Two small wheels carry the tail of a robotic mower over grass, soil and 20 mm path edges, in all weathers and never oiled. Each turns on a 6 mm stainless pin held 38 mm above the ground, between fork cheeks 26.9 mm apart, with the fork's crown 41.5 mm above the pin's axis. It rolls at up to 125 rpm under as much as 50 N, and an edge pushes back with 33 N; it should not cut into soft lawn or dig in when it swivels. We need 300,000 a year.

The load is light and the speed low, so a plain bore on the pin will do in place of bearings that grit would ruin. Polypropylene is cheap and takes up no water. It must be an impact copolymer, which stays tough in frost; the plain kind turns brittle near 0 °C.

The radius is 38 mm, as the pin's height asks, and leaves 3.5 mm under the crown. The rim is 22 mm wide, so it presses lightly on soft ground. It is crowned, 1.6 mm lower at its edges, and the edges don't scrape the turf when the caster swings round.

A 3 mm web in the middle joins rim and hub, with six ribs on each side. The mould parts at the web, so both halves are alike and need no slide.

The hub is 26 mm long and keeps the wheel upright with about 0.45 mm of play at each cheek. Its bore is 6.2 mm in the middle, where the two mould pins meet, and opens a little toward the ends, which also lets grit out.

The model, in CadQuery:

```python
"""Caster wheel. The origin is in its middle, on the pin's axis, and z runs along the pin."""

import math
import cadquery as cq

DRAFT = 1.0
PIN_DRAFT = 0.55  # in the bore
CASTER_R = 38
FORK_GAP = 26
PIN_D = 6


def slope(angle):
    return math.tan(math.radians(angle))


# The moulded bore is narrowest where its two pins meet, and wider toward its ends
bore_r = (PIN_D + 0.2) / 2
bore_end_r = bore_r + FORK_GAP / 2 * slope(PIN_DRAFT)

half = [(bore_end_r, FORK_GAP / 2), (6, FORK_GAP / 2), (6.3, 1.5), (CASTER_R - 4, 1.5), (CASTER_R - 3.8, 11), (CASTER_R - 1.6, 11)]
wheel = (
    cq.Workplane("XZ")
    .polyline([*[(r, -z) for r, z in half[::-1]], (bore_r, 0), *half])
    .threePointArc((CASTER_R, 0), (half[-1][0], -half[-1][1]))
    .close()
    .revolve(360, (0, 0), (0, 1))
)

# Six straight ribs on each face of the web, from the hub to the rim
rib_start, rib_end = 5, CASTER_R - 3
ribs = (
    cq.Workplane("XY")
    .polarArray((rib_start + rib_end) / 2, 0, 360, 6)
    .rect(rib_end - rib_start, 2.2)
    .extrude(9, both=True, taper=DRAFT)
)

result = wheel.union(ribs)
```
